Two upright side plates carry the lifting gear of a climbing cabinet. Design one that serves either side. x runs from the cabinet's rear, z from the ground under the parked machine.

- **Joined to:** 30 mm square tubes across the cabinet's floor (z 281) at x 115 and 367, tops at z 311; front panel at x 518; top plate at z 533.
- **Drive shaft:** (163, 401). Its bearing has M10 bolts 45 mm either side, level. A 52 mm pinion is slid in from outside.
- **Guide rollers:** M6 bolts at x 170 and 310, z 325 and 495. Upper rear and lower front carry up to 1.1 kN each here; the other two only take out play.
- **Feed motor:** (456, 441), boss 36 mm, four M6 on a 74 mm square. It must shift along 35° to tension a chain.
- **Grease line:** (114, 480), in a 9 mm grommet.

The bearing takes 1.2 kN. Everything vibrates. We need 600 a year.

Every interface is a hole in one plane, so this is a flat laser-cut plate: 3 mm S235, welded to the tubes and panels around it and painted with them. With no bends, one shape serves both sides.

The loaded rollers press hardest on the plate. 1.1 kN on a 6 mm bolt in 3 mm plate is 61 MPa of bearing pressure. These two holes are round, 6.1 mm, so the rollers can't creep under load. A coat of paint 0.08 mm thick would leave 5.94 mm, too tight for the bolt, so both are cleared with a 6.1 mm drill after painting. The other two are slots with 4 mm of travel, to close the play.

The shaft's opening is 56 mm, so the 52 mm pinion passes with 2 mm all round. The motor's four slots also give 4 mm, sloped at 35° along the chain, around a 42 mm hole for its boss.

Between the two tubes the lower edge drops to the floor. The front edge meets the panel from z 340 to 520, which gives a long weld. Two windows open the middle of the plate.

The model, in build123d:

```python
"""Outer plate, drawn lying flat: y here is the brief's z, and the thickness is centred on z = 0."""

import math
from functools import cache
from build123d import *

SIDES = (-1, 1)                                   # near, far
Z = Vector(0, 0, 1)
CUT = Mode.SUBTRACT
CLEAR = {3: 3.4, 4: 4.5, 5: 5.5, 6: 6.6, 8: 9, 10: 11, 12: 13}
SKIN = 1
FLOOR_T = 1.2
BUFFER_XS = (115, 367)
POLE_X = 240
POLE_D = 80
STUB_TOP = 665
MODULE = 2
PINION_TEETH = 24
RACK = 15
PITCH = math.pi * MODULE
RACK_X = POLE_X - POLE_D / 2
CAB_D = 520
CAB_Z = 280
LID_Z = 540
FLOOR_Z = CAB_Z + FLOOR_T
ROOF_Z = LID_Z - SKIN
FRONT_IN = CAB_D - 2
PLATE_T = 3
TOP_T = 6
PLATE_REAR = 98
PLATE_TOP = ROOF_Z - TOP_T
CROSS, CROSS_TOP = 30, FLOOR_Z + 30
GREASE_WAY, GREASE_HOLE = (114, 480), 9
PITCH_R = MODULE * PINION_TEETH / 2
SHAFT_X, SHAFT_Z = RACK_X - RACK + MODULE - PITCH_R, STUB_TOP - 42 * PITCH
BEARING_BOLTS = (-45, 45)
TREAD_D = 60
ROLLER_PLAY = 0.1
ROLLERS = [(POLE_X + k * (POLE_D / 2 + TREAD_D / 2 + ROLLER_PLAY), z) for k in SIDES for z in (325, 495)]
LOADED_ROLLERS, AXLE_HOLE = ROLLERS[1:3], 6.1                     # upper rear and lower front: they take the cabinet's overhang
DRIVE_ROLLER = (608, 548)
SPROCKET_TEETH = 11
CHAIN_SLOPE = 35
CHAIN_LINKS = 50
CHAIN_PITCH = 9.525
CHAIN_SPAN = (CHAIN_LINKS - SPROCKET_TEETH) / 2 * CHAIN_PITCH
FEED_BOLTS = 74                                   # 90 mm gearhead


def polar(r, angle, centre=(0, 0)):
    return centre[0] + r * math.cos(math.radians(angle)), centre[1] + r * math.sin(math.radians(angle))


def corners(w, h):
    return [(i * w / 2, j * h / 2) for i in SIDES for j in SIDES]


FEED_MOTOR = polar(CHAIN_SPAN, 180 + CHAIN_SLOPE, DRIVE_ROLLER)


def outline(*points):
    """A face through corners (x, y), or (x, y, radius) where rounded."""
    with BuildSketch() as face:
        Polygon(*[p[:2] for p in points], align=None)
        for x, y, r in [p for p in points if len(p) == 3]:
            fillet(face.vertices().sort_by_distance((x, y, 0))[0], r)
    return face.sketch


def rounded(x0, x1, y0, y1, r):
    return outline((x0, y0, r), (x1, y0, r), (x1, y1, r), (x0, y1, r))


def stadium(length, width, at=(0, 0), angle=0):
    """A slot whose centres lie at 'at' and 'length' further on."""
    with BuildSketch() as face:
        with Locations(polar(length / 2, angle, at)):
            SlotCenterToCenter(length, width, rotation=angle)
    return face.sketch


def raise_z(face, z0, z1, mode=Mode.ADD):
    extrude(Plane.XY.offset(z0) * face, z1 - z0, dir=Z, mode=mode)


def plate(face, t, mode=Mode.ADD):
    raise_z(face, -t / 2, t / 2, mode)


def rods(d, way, length, *starts, mode=Mode.ADD):
    with Locations(*[Plane(p, z_dir=way) for p in starts]):
        Cylinder(d / 2, length, align=(Align.CENTER, Align.CENTER, Align.MIN), mode=mode)


def bores(d, way, depth, *starts):
    rods(d, way, depth, *starts, mode=CUT)


def holes(d, *points, way=Z, reach=60):
    """Holes through all that lies within reach of the points."""
    bores(d, way, 2 * reach, *[Vector(p) - way * reach for p in points])


def carriage_holes(window_front):
    """The shaft's opening, the guide rollers' holes and slots, and the larger window."""
    holes(56, (SHAFT_X, SHAFT_Z))
    holes(AXLE_HOLE, *LOADED_ROLLERS)
    for x, z in [r for r in ROLLERS if r not in LOADED_ROLLERS]:      # slots, to take out the rollers' play
        plate(stadium(4, CLEAR[6], (x - 2, z)), PLATE_T, CUT)
    plate(rounded(228, window_front, 352, 468, 16), PLATE_T, CUT)


@cache
def make_outer_plate():
    a, b = BUFFER_XS[0] + CROSS / 2, BUFFER_XS[1] - CROSS / 2
    with BuildPart() as part:
        plate(outline((PLATE_REAR + 2, CROSS_TOP), (a, CROSS_TOP), (a, FLOOR_Z), (b, FLOOR_Z), (b, CROSS_TOP), (b + CROSS, CROSS_TOP),
                      (FRONT_IN, 340), (FRONT_IN, 520), (480, 520), (330, PLATE_TOP), (PLATE_REAR + 2, PLATE_TOP)), PLATE_T)
        carriage_holes(396)
        holes(CLEAR[10], *[(SHAFT_X + k, SHAFT_Z) for k in BEARING_BOLTS])
        plate(rounded(414, 500, 352, 386, 12), PLATE_T, CUT)
        holes(42, FEED_MOTOR)
        holes(GREASE_HOLE, GREASE_WAY)
        for x, z in corners(FEED_BOLTS, FEED_BOLTS):      # slots, to tension the chain
            plate(stadium(4, CLEAR[6], polar(-2, CHAIN_SLOPE, (FEED_MOTOR[0] + x, FEED_MOTOR[1] + z)), CHAIN_SLOPE), PLATE_T, CUT)
    return part.part


result = make_outer_plate()
```
